Please draw the short bracket that carries a rope hoist behind a crane's turning head. Take the head's vertical axis and the bracket's own centre line as datums.

The head is a steel tube, 219 mm across. The hoist bolts to a steel plate, 144 wide, 146 high and 12 thick, whose near face stands 153 mm from the axis. Your part joins the two by welding. Four M12 bolts go in from the head's side, at 57 mm to either side and 52 mm up and down, with 24 mm washers, and a ring spanner has to get onto them. The plate has a 20 mm vent in its middle.

The rope pulls the hoist toward the head with up to 1.35 kN, 170 mm above the centre line. The hoist weighs 27 kg, centred about 310 mm from the axis. Workshop air, painted; 200 a year.

The rope's pull sets the size: 1.35 kN × 170 mm = 230 N m. The hoist's weight works against it, so I leave that out. An 80 × 120 × 4 hollow section standing upright has a section modulus of about 49 cm³ and sees 5 MPa. It is stiff for its weight and needs only sawing and one cope.

The width comes from the bolts. Their washers begin 45 mm from the middle and the section ends at 40, which leaves 5 mm for the ring spanner's wall.

I saw it 49 mm long in S235 and cope the head's end to 219 mm. The cope cuts the middle of the top and bottom walls. The side walls stay square and stand up to 2 mm off the curved head, a gap that the weld fills. The other end is square for the plate, whose vent opens into the hollow.

The part in build123d (millimetres):

```python
"""Hoist stub."""

from build123d import *

COLUMN_D = 219
ARM_W = 80
STUB_ROOT = 104
MOUNT_X = 165
MOUNT_T = 12
OUTER_H = 120
OUTER_WALL = 4
CUT = Mode.SUBTRACT


def box_tube(plane, w, h, wall):
    """EN 10219 hollow section."""
    with BuildSketch(plane) as sketch:
        RectangleRounded(w, h, 2 * wall)
        RectangleRounded(w - 2 * wall, h - 2 * wall, wall, mode=CUT)
    return sketch.sketch


with BuildPart() as stub:
    extrude(box_tube(Plane.YZ.offset(STUB_ROOT), ARM_W, OUTER_H, OUTER_WALL), MOUNT_X - MOUNT_T - STUB_ROOT)
    Hole(COLUMN_D / 2)  # coped to the head

result = stub.part
```
